We need the housing in which a rover arm's flat cable rolls up and unrolls as the arm's first joint turns through 160°. Datum: that vertical axis, at the top of the mounting beam; x ahead, y left.

- Beam: 7 mm wide, centred on x = −37.5, from y = 12 to −216.
- Cable: eight strips, each 8 × 0.2 mm, stacked and standing on edge. They come up past the beam's end near (−39, 22), loop, and leave downward within 32 mm of the axis, sweeping from −112° to +64°.
- On the axis turns a 20 mm hub. Screw heads round it fill a 38.5 mm circle up to z = 1.5.
- A 9 mm sensor hub rises to z = 2.5 at radius 36, 130°.
- A separate flat lid closes the top.

For launch at 40 g another assembly parks overhead: the lid stays below z = 13.7 and its screws below z = 15, and nothing passes y = −117. Beside the beam an explosive cable cutter, 8 mm thick, reaches y = −112 at x = −29, from z = 2 to 10. Dusty surroundings; four a year.

The cable needs a shallow room with a wide end for its loop. I mill it from one aluminium plate: at four a year that needs no tool, and floor, walls and screw bosses come out as one piece.

The outline is two arcs, radius 44 round the axis and 55 centred 60 mm to its right, joined by tangents. It ends at y = −115. At the cutter the arc has already curved away, and clears its nearest corner by 2.7 mm. Walls and floor are 1.5 mm. The room is 10 mm high, so 8 mm strips stand in it with 2 mm to spare.

Over the beam the floor thickens to 4 mm for three M3 screws; the strips roll ahead of this step. Its two corners with the wall are rounded to 3.5 mm, as at the bosses, since no milling cutter leaves them sharp. A gap in the wall lets the strips in. The floor is open to radius 22 round the hub and its screw heads, and to radius 36 from −122° to 90°, where the strips sweep down. A 12 mm hole clears the sensor. Three 22 mm holes lighten the wide end.

Six bosses along the wall take M2 lid screws. The forward wall keeps its full height up to the lid: nothing needs a way through it, and a notch 6 mm deep and 52 mm long in its upper edge would let dust in beside the strips.

The part in FreeCAD (millimetres):

```python
"""Harness tray. The flat drum in which the harness rolls as the azimuth turns.
The top of the beam, the brief's z = 0, is at z = 38 here."""

import FreeCAD as App
import Part
from FreeCAD import Vector
from math import acos, asin, cos, degrees, radians, sin

PITCH = {2: 0.4}
CLEAR = {3: 3.4}  # ISO 273 medium
PAD = 34
SIDE_POT_R, SIDE_POT_ANGLE = 36, 50
BRACKET_T, BEAM_TOP = 7, 38  # width of the beam, and height of its top
TRAY_R, LOOP_R, LOOP_Y = 44, 55, -60
TOP, WALL, SEAT = 49.5, 1.5, 4
SCREWS = (-6, -34, -70)
UP = Vector(0, 0, 1)
DOWN = Vector(0, 0, -1)
LOOP = Vector(0, LOOP_Y, 0)


def polar(r, angle, z=0.0):
    return Vector(r * cos(radians(angle)), r * sin(radians(angle)), z)


def around(pcd, angles, z):
    return [polar(pcd / 2, a, z) for a in angles]


def arc(a, b, c):
    return Part.Arc(a, b, c).toShape()


def line(a, b):
    return Part.LineSegment(a, b).toShape()


def raise_(face, start, end):
    return face.translated(UP * start).extrude(UP * (end - start))


def uprights(shape):
    return [e for e in shape.Edges if e.BoundBox.ZLength > 1]


def upright_at(shape, x, y):
    """The upright edge nearest to (x, y)."""
    return min(uprights(shape), key=lambda e: (e.CenterOfMass.x - x) ** 2 + (e.CenterOfMass.y - y) ** 2)


def drill(points, way, d, depth):
    """Cutters for holes at the points; way points out of the face."""
    return [Part.makeCylinder(d / 2, depth, p, way * -1) for p in points]


def tap(points, way, m, depth):
    """Blind tapped holes: the thread, and the core hole that runs on below it."""
    return drill(points, way, m, depth) + drill(points, way, m - PITCH[m], depth + 2 * PITCH[m])


BEAM_MID = -PAD - BRACKET_T / 2
TRAY_ANGLES, LOOP_ANGLES = (20, 70, 115), (180, 245, 310)
LID_SCREWS = around(2 * TRAY_R - 5, TRAY_ANGLES, 0) + [v + LOOP for v in around(2 * LOOP_R - 5, LOOP_ANGLES, 0)]
LEAN = degrees(asin((LOOP_R - TRAY_R) / -LOOP_Y))


def tray_outline():
    """Two circles and their common tangents."""
    a = around(2 * TRAY_R, (LEAN, 90, 180 - LEAN), 0)
    b = [v + LOOP for v in around(2 * LOOP_R, (180 - LEAN, 270, LEAN), 0)]
    return Part.Face(Part.Wire([arc(*a), line(a[2], b[0]), arc(*b), line(b[2], a[0])]))


def room_wall(centre, outer, start, end, angles, boss=2.6, r=3.5):
    """The inside of the wall from start to end, round the bosses of the lid screws."""
    inner, pitch = outer - WALL, outer - 2.5
    mid = inner - r  # the centres of the fillets lie on this radius
    turn = degrees(acos((mid ** 2 + pitch ** 2 - (boss + r) ** 2) / (2 * mid * pitch)))
    edges = []
    for angle in angles:
        screw = centre + polar(pitch, angle)
        fillets, feet = [], []
        for a in (angle - turn, angle + turn):
            c = centre + polar(mid, a)
            on_wall = centre + polar(inner, a)
            on_boss = screw + (c - screw) * (boss / (boss + r))
            half = (on_wall - c) + (on_boss - c)
            fillets.append((on_wall, c + half * (r / half.Length), on_boss))
            feet.append(on_boss)
        edges += [
            arc(centre + polar(inner, start), centre + polar(inner, (start + angle - turn) / 2), fillets[0][0]),
            arc(*fillets[0]),
            arc(feet[0], screw - polar(boss, angle), feet[1]),
            arc(*reversed(fillets[1])),
        ]
        start = angle + turn
    edges.append(arc(centre + polar(inner, start), centre + polar(inner, (start + end) / 2), centre + polar(inner, end)))
    return edges


def room_outline():
    small, large = TRAY_R - WALL, LOOP_R - WALL
    edges = room_wall(Vector(0, 0, 0), TRAY_R, LEAN, 180 - LEAN, TRAY_ANGLES)
    edges.append(line(polar(small, 180 - LEAN), LOOP + polar(large, 180 - LEAN)))
    edges += room_wall(LOOP, LOOP_R, 180 - LEAN, 360 + LEAN, LOOP_ANGLES)
    edges.append(line(LOOP + polar(large, 360 + LEAN), polar(small, LEAN)))
    return Part.Face(Part.Wire(edges))


floor = BEAM_TOP + WALL
tray = raise_(tray_outline(), BEAM_TOP, TOP)
room = room_outline()
tray = tray.cut(raise_(room, BEAM_TOP + SEAT, TOP + 5))

# Ahead of the step over the beam the room is deeper; the cutter rounds the step's two corners with the wall
step = Part.makeBox(27, 122, 10, Vector(-60, -120, BEAM_TOP - 2))
step = step.makeFillet(3, [upright_at(step, -33, 2)])
low = raise_(room, floor, BEAM_TOP + SEAT).cut(step)
low = low.makeFillet(3.5, [upright_at(low, -43, 2), upright_at(low, -33, -102)])
tray = tray.cut(low).removeSplitter()

eye = Part.makeCylinder(36, WALL, UP * BEAM_TOP, UP, 212).rotated(Vector(0, 0, 0), UP, -122)
eye = eye.fuse(Part.makeCylinder(22, WALL, UP * BEAM_TOP)).removeSplitter()
eye = eye.makeFillet(3.5, uprights(eye))
tray = tray.cut(eye)

cutters = [Part.makeCylinder(6, WALL, polar(SIDE_POT_R, 180 - SIDE_POT_ANGLE, BEAM_TOP))]
for at in around(2 * 17, (-90, 30, 150), BEAM_TOP):
    cutters.append(Part.makeCylinder(11, WALL, at + Vector(0, LOOP_Y - 8, 0)))
cutters.append(Part.makeBox(16, 13, TOP - floor, Vector(-50, 12, floor)))
cutters += drill([Vector(BEAM_MID, y, BEAM_TOP) for y in SCREWS], DOWN, CLEAR[3], SEAT)
cutters += tap([at + UP * TOP for at in LID_SCREWS], UP, 2, 5)
for cutter in cutters:
    tray = tray.cut(cutter)

result = tray.removeSplitter()
Part.show(result)
```
